Two identical pins tie the sides of a breaker's steel frame together: a 2 mm thick release plate swings on the middle of one, and strikes the other at the end of its swing. The frame is 26 mm over its 1.5 mm sides, with 4.1 mm holes, the plate's hole is 4.15 mm, and loose spacers with a 4.2 mm bore keep it central. Allow for 400 N at mid-span and repeated blows in a room 31 mm wide; 100,000 pins a year must stay put without service.

The pin has to hold the frame's sides as well as carry the plate, so both ends are headed. One head is formed with the pin, 6 mm across. The other is staked to 5.6 mm once the pin is through. Each stands 0.6 mm out, so the whole is 27.2 mm long and fits the room with nearly 2 mm at each side.

The shank is 4 mm in diameter, which gives 0.15 mm of play in the plate. With 400 N in the middle of a 23 mm span, and no help from the ends, the moment is 2,300 N mm and the stress about 370 MPa. A plain low-carbon pin could bend.

Case-hardening steel takes that load, and can be given a hard skin for the swinging plate and the blows. The staked end has to stay soft.

The model, in CadQuery:

```python
"""Frame pin."""

import cadquery as cq

HEAD_T = 0.6
FRAME_W = 26

d = 4
grip = FRAME_W

result = (
    cq.Workplane("XY")
    .workplane(offset=-grip / 2 - HEAD_T)
    .circle(1.5 * d / 2)
    .extrude(HEAD_T)
    .faces(">Z")
    .workplane()
    .circle(d / 2)
    .extrude(grip)
    .faces(">Z")
    .workplane()
    .circle(1.4 * d / 2)
    .extrude(HEAD_T)
)
```
